What joins a pocket radio to its wrist strap must swing freely, go on without tools that mark the case, and hold a 50 N snatch. On the radio it passes through a 4.2 mm hole in a plastic lug 2.4 mm thick, with 2.5 mm of material outside the hole; on the strap, through a 3.6 mm hole, 4.5 mm long, in a soft eye with a 2 mm wall. It is handled daily, and 200,000 are used a year.

Neither hole can be opened, so the link must be threaded in. A ring of almost two close turns, 1.9, winds through both holes by hand and then has no gap that lets them out.

I coil it from 1.1 mm spring wire, nickel plated against sweat. Side by side the two turns measure 2.25 mm, which passes the 3.6 mm hole with room to swing. The ring is 14.5 mm outside and 12.3 mm inside, so the lug's 2.5 mm and the eye's 2 mm leave plenty of free movement.

At 50 N the pull is shared by at least two half-turns, 25 N each at a radius of 6.7 mm. That is 168 N·mm on a section of 0.131 mm³, or about 1,280 MPa: high, but within hard spring wire's reach. Soft wire would open, so a pull test should confirm each batch.

The model, in FreeCAD:

```python
"""Split ring."""

import math

import FreeCAD as App
import Part
from FreeCAD import Vector

RING_R, RING_WIRE, RING_PITCH, RING_TURNS = 6.7, 1.1, 1.15, 1.9

height = RING_PITCH * RING_TURNS
coil = Part.makeHelix(RING_PITCH, height, RING_R)
coil.translate(Vector(0, 0, -height / 2))

# wire section, square to the start of the coil
section = Part.Circle(
    Vector(RING_R, 0, -height / 2),
    Vector(0, 2 * math.pi * RING_R, RING_PITCH),
    RING_WIRE / 2,
)
profile = Part.Wire([section.toShape()])

result = Part.Wire(coil.Edges).makePipeShell([profile], True, True)
Part.show(result)
```
